In a robot's lift, a ball nut pushes two pairs of levers through this piece.

Datum: the screw's axis, with the two pins' common axis crossing it at right angles.
- Ball nut: body 36 mm; flange 10 mm thick, resting on the front face; six M6 × 30 screws on a 47 mm circle, at 45, 90, 135, 225, 270 and 315 degrees from the upright.
- One 16 mm hardened pin on each side, pressed in 20 mm deep.
- The levers' inner faces stand 54 mm from the screw's axis.
- Force: 6.6 kN along the screw, most of it able to act 80 mm out on the pins; 14 kN if the lift jams.
- A cover plate lies 28 mm below the axis at the lowest point, where the assembly tilts up to 4 degrees.
- Greasy surroundings, indoors. One per robot, 200 robots a year.

The levers leave 108 mm, so the block is 107 wide with half a millimetre of play on each side. At 46 mm high it reaches 23 mm below the axis, about 24 when tilted, and clears the cover.

Nut bore and pin bores must cross squarely. Milling all of them in one solid C45 block secures that, and at 200 a year a forging die wouldn't pay.

The thickness is 30 mm: it leaves 7 mm beside each 16 mm pin bore and takes the 20 mm of screw that pass the flange. The pin bores are 22 mm deep, which gives the pressed pins room at the bottom and keeps 5 mm of steel to the nearest nut screw.

The weakest place is the pair of 5 mm bridges above and below the 36.08 mm nut bore. Half the force, 3.3 kN, acts about 55 mm outside the flange's support: 180 N·m on 1,490 mm³, or about 120 MPa. A jam more than doubles it, to about 260 MPa, still below C45's yield. Blackening protects it without altering the fits.

CAD program (FreeCAD, mm):

```python
"""Crosshead. z along the screw, y along the trunnions."""

import math
import FreeCAD as App
import Part
from FreeCAD import Vector

PLAY = 0.04
LEAD_IN = 0.5
PIN_D = 16
ARM_T = 20
SIDE_PLAY = 0.5
DRIVE_ARM_X = 64
NUT_D = 36
NUT_PCD = 47
HEAD_W, HEAD_H, HEAD_T, TRUNNION_SEAT = 2 * (DRIVE_ARM_X - SIDE_PLAY) - ARM_T, 46, 30, 20
SIDES = (1, -1)


def ring(pcd, angles):
    return [(pcd / 2 * math.cos(math.radians(a)), pcd / 2 * math.sin(math.radians(a))) for a in angles]


NUT_HOLES = ring(NUT_PCD, angles=(45, 90, 135, 225, 270, 315))


def rims(part, *bores):
    """The edges of its bores of these diameters."""
    return [edge for edge in part.Edges if isinstance(edge.Curve, Part.Circle) and edge.isClosed() and any(abs(2 * edge.Curve.Radius - d) < 0.01 for d in bores)]


head = Part.makeBox(HEAD_H, HEAD_W, HEAD_T, Vector(-HEAD_H / 2, -HEAD_W / 2, -HEAD_T / 2))
head = head.cut(Part.makeCylinder(NUT_D / 2 + PLAY, HEAD_T + 2, Vector(0, 0, -HEAD_T / 2 - 1)))
head = head.makeChamfer(LEAD_IN, rims(head, NUT_D + 2 * PLAY))

for x, y in NUT_HOLES:
    head = head.cut(Part.makeCylinder(3, HEAD_T + 2, Vector(x, y, -HEAD_T / 2 - 1)))

for side in SIDES:
    mouth = Vector(0, side * HEAD_W / 2, 0)
    inward = Vector(0, -side, 0)
    sink_r = PIN_D / 2 + LEAD_IN
    head = head.cut(Part.makeCylinder(PIN_D / 2, TRUNNION_SEAT + 2, mouth, inward))
    head = head.cut(Part.makeCone(sink_r, 0, sink_r, mouth, inward))

result = head
Part.show(result)
```
